Chips fall on a guide rail just ahead of the bearing blocks that run on it, and a small roof fixed to each end of the two travelling uprights, 800 a year, should shelter that stretch. Taking the middle of the upright's 78 mm wide end face at its shoulder as the datum, there are M5 threads at ±24 mm and 16 mm up; the rail lies from 22 mm inboard to the middle, its top 50 mm down, a stop plate on the same end face reaches up to 7 mm below the datum, and a fixed ledge 42 mm inboard reaches up to 8 mm below it. The upright halts 100 mm short of the end of the machine, and a hand may lean on the roof's free edge with 100 N.

A plain angle does this: a flat roof 80 mm long and an upright flange 28 mm high with two M5 clearance holes. At 80 mm it stays 20 mm inside the machine's end when the upright halts. Its width of 74 mm covers the rail and stays within the upright's end face.

The roof lies just under the shoulder, with its underside 3 mm below the datum. That leaves 4 mm over the stop plate and 5 mm over the ledge.

The thickness comes from the leaning hand. 100 N on a 77 mm lever bends a 74 x 3 mm section to about 70 MPa. In 2 mm sheet it would be near 160 MPa, above the 140 MPa at which soft DC01 may start to yield. So it is 3 mm DC01, laser-cut, bent once and coated. It is symmetrical, so one piece fits all four places.

The part in build123d (millimetres):

```python
"""Rail guard. The origin is on the upright's end face, 3 mm below the brief's datum; z is up, and the roof runs out toward -y."""

from build123d import *

CLEAR = {3: 3.4, 4: 4.5, 5: 5.5, 6: 6.6, 8: 9, 10: 11}
THICK_SHEET = 3
GUARD_L, GUARD_H, GUARD_W = 80, 28, 74
TURN = {"+x": Rot(0, 90, 0), "-x": Rot(0, -90, 0), "+y": Rot(-90, 0, 0), "-y": Rot(90, 0, 0), "+z": Rot(0, 0, 0), "-z": Rot(180, 0, 0)}
CUT = Mode.SUBTRACT


def spots(way, points):
    """Places on a face that looks this way: holes go in there, and screw heads bear there."""
    return [Pos(*p) * TURN[way] for p in points]


def sunk(places, depth):
    return [p * Pos(0, 0, -depth) for p in places]


def outline(points, *holes):
    """A face through (x, y) or (x, y, corner radius), less the holes given in the same way."""
    with BuildSketch() as face:
        for corners, mode in ((points, Mode.ADD), *((h, CUT) for h in holes)):
            area = sum(a[0] * b[1] - a[1] * b[0] for a, b in zip(corners, [*corners[1:], corners[0]]))
            Polygon(*[p[:2] for p in (corners if area > 0 else corners[::-1])], align=None, mode=mode)
            for r in {p[2] for p in corners if len(p) > 2 and p[2]}:
                fillet([face.vertices().sort_by_distance((*p[:2], 0))[0] for p in corners if p[2:] == (r,)], r)
    return face.sketch


def folded(corners, t):
    """The section of a bent sheet: one face runs through the corners, and the metal lies to its left."""
    points = [Vector(*p) for p in corners]
    ways = [(b - a).normalized() for a, b in zip(points, points[1:])]
    near, far = [], []
    for p, a, b in zip(points, [ways[0], *ways], [*ways, ways[-1]]):
        q, turn = p + Vector(-a.Y - b.Y, a.X + b.X) * (t / (1 + a.dot(b))), a.cross(b).Z
        radii = (0, 0) if abs(turn) < 1e-6 else (2 * t, t) if turn > 0 else (t, 2 * t)
        near.append((p.X, p.Y, radii[0]))
        far.append((q.X, q.Y, radii[1]))
    return outline(near + far[::-1])


def prism(section, axis, start, end, mode=Mode.ADD):
    """Extrudes a section along an axis. It is drawn in (y, z) for x, in (x, z) for y and in (x, y) for z."""
    plane, way = {"x": (Plane.YZ.offset(start), (1, 0, 0)), "y": (Plane.XZ.offset(-start), (0, 1, 0)), "z": (Plane.XY.offset(start), (0, 0, 1))}[axis]
    extrude(plane * (outline(section) if isinstance(section, list) else section), end - start, dir=way, mode=mode)


def drill(places, d, depth):
    with Locations(*places):
        Cylinder(d / 2, depth, align=(Align.CENTER, Align.CENTER, Align.MAX), mode=CUT)


def clear(places, size, depth):
    drill(places, CLEAR[size], depth)


GUARD_HOLES = spots("-y", [(x, 0, GUARD_H - 9) for x in (-24, 24)])

with BuildPart() as guard:
    prism(folded([(-GUARD_L, 0), (0, 0), (0, GUARD_H)], THICK_SHEET), "x", -GUARD_W / 2, GUARD_W / 2)
    clear(sunk(GUARD_HOLES, -THICK_SHEET), 5, THICK_SHEET)

result = guard.part
```
